This nut holds the air propeller on a radio-controlled airboat, and it is the pointed nose that people see from behind. 6,000 a year.

Measure from its seating face. An M6 x 1 stud enters it by 8.9 mm, the last 0.7 mm chamfered. The face bears on a wave washer of 12 mm outside diameter, which it squeezes flat; beneath that is a 16 mm washer on the hub. Thrust pushes the propeller away from the nut, and pins carry the torque, so the nut only clamps. It spins at up to 11,400 rpm in spray.

Owners change propellers themselves, so a 2.5 mm bar must be enough to undo it.

A round, threaded part that must run true at 11,400 rpm is turned from bar. 6061 aluminium is light, resists spray and takes a polish.

The base is 15 mm across, enough to cover the wave washer and stay inside the 16 mm one. A 6 mm straight barrel runs into an arc up to a rounded tip at 21 mm.

The M6 thread is 11 mm deep, so the stud's 8.9 mm can't bottom before the washer is flat. About 8 mm of full thread engages, more than one diameter. The tap drill goes to 13 mm, and its point ends at 14.5 mm.

A 2.7 mm cross hole for the bar sits at 16.5 mm, just beyond the drill's point, where the nose is still 10 mm thick. It goes right through, which keeps the balance. A 2.5 mm hole would be no wider than the bar, which then might not go in; 2.7 mm gives the bar 0.2 mm of play and still leaves 0.65 mm to the drill's point.

The part in CadQuery (millimetres):

```python
"""Spinner."""

from math import hypot, radians, sqrt, tan
import cadquery as cq

SPINNER_D, SPINNER_L, SPINNER_TIP, SPINNER_TIP_R = 15, 21, 4, 3.5
SPINNER_THREAD, TOMMY_D = 11, 2.5

EDGE_BREAK = 0.4


def drill_point(d):
    return d / 2 / tan(radians(59))


SPINNER_BARREL, SPINNER_DRILL, TOMMY_AT = 6, 13, 16.5

# The flank is an arc that leaves the barrel upright and aims at the tip's corner
run, rise = (SPINNER_D - SPINNER_TIP) / 2, SPINNER_L - SPINNER_BARREL
flank_r = hypot(run, rise) ** 2 / (2 * run)
flank_x = SPINNER_D / 2 - flank_r

# The tip's rounding touches the flank and the flat end
tip_rise = rise - SPINNER_TIP_R
tip_run = sqrt((flank_r - SPINNER_TIP_R) ** 2 - tip_rise**2)
tip_x = flank_x + tip_run
reach = flank_r / (flank_r - SPINNER_TIP_R)
tip_start = (flank_x + tip_run * reach, SPINNER_BARREL + tip_rise * reach)

spinner = (
    cq.Workplane("XZ")
    .moveTo(0, 0)
    .lineTo(SPINNER_D / 2 - EDGE_BREAK, 0)
    .lineTo(SPINNER_D / 2, EDGE_BREAK)
    .lineTo(SPINNER_D / 2, SPINNER_BARREL)
    .tangentArcPoint(tip_start, relative=False)
    .tangentArcPoint((tip_x, SPINNER_L), relative=False)
    .lineTo(0, SPINNER_L)
    .close()
    .revolve(360, (0, 0), (0, 1))
)

# A blind hole that ends in the drill's point, wider along the thread
bore = (
    cq.Workplane("XZ")
    .polyline(
        [
            (0, 0),
            (6 / 2, 0),
            (6 / 2, SPINNER_THREAD),
            (5 / 2, SPINNER_THREAD),
            (5 / 2, SPINNER_DRILL),
            (0, SPINNER_DRILL + drill_point(5)),
        ]
    )
    .close()
    .revolve(360, (0, 0), (0, 1))
)

tommy_hole = (
    cq.Workplane("YZ", origin=(0, 0, TOMMY_AT))
    .circle((TOMMY_D + 0.2) / 2)  # with play for the bar
    .extrude(9, both=True)
)

result = spinner.cut(bore).cut(tommy_hole)
```
